Please design the body of a 1U rack shelf, 10,000 a year. Datum: its centre; x across, y rearwards, z up, in mm.

Equipment up to 380 x 450 slides on top from the front: 490 N, spread. Air rises through it, 6% open. Limits: 3.2 kg, 44.45 high, 450 wide between posts.

Post faces are at y ±250. Four 2 mm bracket legs lie inside the body, outer faces at x ±219.8, and turn outwards round the posts with 3 mm inside radii.
- Front legs slide 50 forward. Each has a 12 wide flange, top at z 19.55, and a 5 mm peg, 1 high, at z 0, running from y -180 to -230.
- Rear legs are channels, z ±19.55, flanges 9 wide, and pull out rearwards.

M5 clinch studs (5.0 holes) clamp them: y -225 and -200 at z -10.5; y 150, 180 and 230 at z 0. An 8 mm spanner reaches their nuts from below. Indoor use.

A pan with its open side down gives a flat deck to slide equipment onto and leaves the nuts open from below. I use 1.2 mm S235: the tray weighs about 2.8 kg, and 1.5 mm sheet would take it to 3.5 kg.

The pan is 442 x 504 x 42 mm. Inside it is 39.6 mm high, so the channels have 0.25 mm above and below before coating. The side walls stop 3.25 mm short of the post faces, clear of the legs' bends. The end walls stop 0.8 mm short of the legs and are notched for the flanges. Each peg slot is 55.4 x 6 mm and stops the peg with 0.2 mm spare at each end.

The lips are 15 mm at the ends, but 8 mm along the sides for the spanner. Their mitres are welded, to tie the end walls to the sides. Eighty vents of 30 x 7 mm open 7% of the deck.

The blank is turret punched, folded, welded, given its studs and powder coated.

The model, in CadQuery:

```python
"""Tray."""

import cadquery as cq

POSTS = 500  # between the front and rear ears, pushed home
SHEET, STRIP = 1.2, 2  # tray, brackets
SHEET_R, STRIP_R = 1.5, 1.5 * STRIP  # inside their folds
FOLD, STRIP_FOLD = SHEET_R + SHEET, STRIP_R + STRIP
PLAY = 0.25  # above and below a bracket in the tray, before the coat
WIDTH, DEPTH, HEIGHT = 442, POSTS + 2 * STRIP, 42
END_SETBACK, SIDE_SETBACK = 4, STRIP_FOLD + PLAY  # the walls end this far from the corner, to let the bracket in
LIP, SEAM = 15, 0.4  # turned in under all four walls, and the root gap of their welded mitres
SIDE_LIP = 8  # between the mitres, so that a spanner reaches the nuts
VENT_L, VENT_W, VENT_ANGLE = 30, 7, -45
VENT_PITCH, VENT_COLUMNS = 40, 10
BAND_PITCH, BANDS, BAND_ROWS = 120, 4, 2
FLANGE_NOTCH_L, FLANGE_NOTCH_H = 16, 5  # from the side and from the deck; passes the bracket's flange
MID_NOTCH_L, MID_NOTCH_H = 13, 9  # from the side, at mid height
LOW_NOTCH_L = 11  # in the rear wall, for the bracket's lower flange
REAR_NOTCH_H = 6.5  # the rear wall's top and low notches reach past the inside of the bracket's folds
THREAD = 5
FRONT_TRAVEL = 50
FRONT_STUDS, FRONT_STUD_Z = (25, 50), -10.5  # under the wall's slot
REAR_STUDS = (20, 70, 100)
STUDS = [(at - POSTS / 2, FRONT_STUD_Z) for at in FRONT_STUDS] + [(POSTS / 2 - at, 0) for at in REAR_STUDS]
PEG_Y = 70
PEG_D = 5
END_PLAY = 0.4
WALL_SLOT_L, WALL_SLOT_W = FRONT_TRAVEL + PEG_D + END_PLAY, 6
WALL_SLOT_Y = PEG_Y - (FRONT_TRAVEL + POSTS) / 2


def pan(plane, span, reach):
    """Deck, two walls and their lips."""
    start = cq.Workplane(plane).workplane(offset=-reach)
    outside = cq.Sketch().rect(span, HEIGHT).vertices().fillet(FOLD)
    inside = cq.Sketch().rect(span - 2 * SHEET, HEIGHT - 2 * SHEET).vertices().fillet(SHEET_R)
    return (
        start.placeSketch(outside).extrude(2 * reach)
        .cut(start.placeSketch(inside).extrude(2 * reach, combine=False))
        .cut(start.center(0, -HEIGHT / 2).rect(span - 2 * LIP, HEIGHT).extrude(2 * reach, combine=False))
    )


x, y = WIDTH / 2, DEPTH / 2
tray = pan("XZ", WIDTH, y - SIDE_SETBACK)
tray = tray.union(pan("YZ", DEPTH, x - END_SETBACK))  # front wall, and a rear wall like it

# the lips' mitres are TIG welded flush on a copper backing, and hand the end walls' load to the sides; drawn without the bead
mitres = (
    cq.Workplane("XY", origin=(x - LIP, y - LIP, -HEIGHT / 2))
    .transformed(rotate=(0, 0, 45))
    .rect(3 * LIP, SEAM)
    .extrude(SHEET)
    .union(
        cq.Workplane("XY", origin=(x, y, -HEIGHT / 2))
        .polyline([(-SIDE_SETBACK, -SIDE_SETBACK), (-END_SETBACK, -SIDE_SETBACK), (-END_SETBACK, -END_SETBACK)])
        .close()
        .extrude(SHEET)
    )
    .mirror("YZ", union=True)
    .mirror("XZ", union=True)
)
spanner_slots = (
    cq.Workplane("XY", origin=(0, 0, -HEIGHT / 2))
    .pushPoints([(LIP - x, 0), (x - LIP, 0)])
    .slot2D(DEPTH - 2 * LIP, 2 * (LIP - SIDE_LIP), 90)
    .extrude(SHEET)
)
tray = tray.cut(mitres).cut(spanner_slots)

# notches at the ends of the front and rear walls
for end, notch_h in ((-1, FLANGE_NOTCH_H), (1, REAR_NOTCH_H)):
    notches = (
        cq.Workplane("XZ", origin=(0, end * y, 0))
        .pushPoints([(-x, HEIGHT / 2), (x, HEIGHT / 2)])
        .rect(2 * FLANGE_NOTCH_L, 2 * notch_h)
        .pushPoints([(-x, 0), (x, 0)])
        .rect(2 * MID_NOTCH_L, MID_NOTCH_H)
    )
    if end > 0:
        notches = notches.pushPoints([(-x, -HEIGHT / 2), (x, -HEIGHT / 2)]).rect(2 * LOW_NOTCH_L, 2 * notch_h)
    tray = tray.cut(notches.extrude(end * END_SETBACK))

# vents
for band in range(BANDS):
    tray = tray.cut(
        cq.Workplane("XY", origin=(0, (band - (BANDS - 1) / 2) * BAND_PITCH, HEIGHT / 2))
        .rarray(VENT_PITCH, VENT_PITCH, VENT_COLUMNS, BAND_ROWS)
        .slot2D(VENT_L, VENT_W, VENT_ANGLE)
        .extrude(-SHEET)
    )

# holes for the studs, and slots for the front brackets' pegs
tray = tray.cut(
    cq.Workplane("YZ", origin=(-x, 0, 0))
    .pushPoints(STUDS)
    .circle(THREAD / 2)
    .pushPoints([(WALL_SLOT_Y, 0)])
    .slot2D(WALL_SLOT_L, WALL_SLOT_W)
    .extrude(WIDTH)
)

result = tray
```
